The exhaust of a small vacuum pump leaves its housing through this fitting. Take the outer face of the housing wall as datum. The wall is 2.37 mm aluminium with a 12.5 mm hole, and behind it sits a standard M12 x 1.5 nut, 6 mm high. Inside, a silicone hose of 7 mm bore and 12 mm outside comes straight to the wall. Outside, the user fits either a soft silencer or a hose, both of 8 mm bore.

About 12 L/min of air passes, with traces of ethanol and bleach vapour, at hardly any pressure. The hoses are pushed on by hand and must stay on through constant pulsing. The fitting has to be held from outside while the nut is tightened. Quantity: 2,000 a year.

Bleach and solvent vapour pass all day, so I choose ETFE, which resists both and can be injection moulded.

The M12 shank is 12 mm long: 2.37 mm for the wall, 6 mm for the nut, the rest spare. Outside sits a flange 2.5 mm thick, 17 mm across flats, which covers the hole and takes a spanner.

Each end has a 16 mm tail with three barbs. The inner one has 8 mm crests for the 7 mm hose, and the nut still passes over it. The outer one has 9 mm crests for the 8 mm bore.

The bore runs straight through and widens from 5 mm inside to 6 mm outside, so one core pin draws out of the outer end. The mould's parting plane runs through the axis, and its halves form thread and barbs without an unscrewing core. At the inner barbs' roots the wall is 0.9 to 1.05 mm.

The part in OpenSCAD (millimetres):

```openscad
// Outlet nozzle.

$fn = 96;

port_d = 12;
barb_l = 16;

hex_af = 17;        // across flats
hex_corner_r = 9.4; // rounding of the hexagon's corners
hex_h = 2.5;

function reversed(points) = [for (i = [len(points) - 1 : -1 : 0]) points[i]];

// Profile of a hose tail from its foot to its tip; as given, for hose of 7 mm bore.
function barbs(start, end, root = 3.55, crest = 4, count = 3) =
    let (step = (end - start) / (count + 0.5))
    [
        [root, start],
        for (k = [count : -1 : 1], r = [root, crest]) [r, end - k * step],
        [root, end]
    ];

module body() {
    rotate_extrude()
        polygon(concat(
            [[2.5, -12 - barb_l]],
            reversed(barbs(-12, -12 - barb_l)),
            [[port_d / 2, -12], [port_d / 2, 0]],
            barbs(hex_h, hex_h + barb_l, 4.1, 4.5),
            [[3, hex_h + barb_l]]
        ));
}

module hexagon() {
    linear_extrude(hex_h)
        difference() {
            intersection() {
                circle(r = hex_af / 2 / cos(30), $fn = 6);
                circle(r = hex_corner_r);
            }
            circle(r = 3.6);
        }
}

union() {
    body();
    hexagon();
}
```
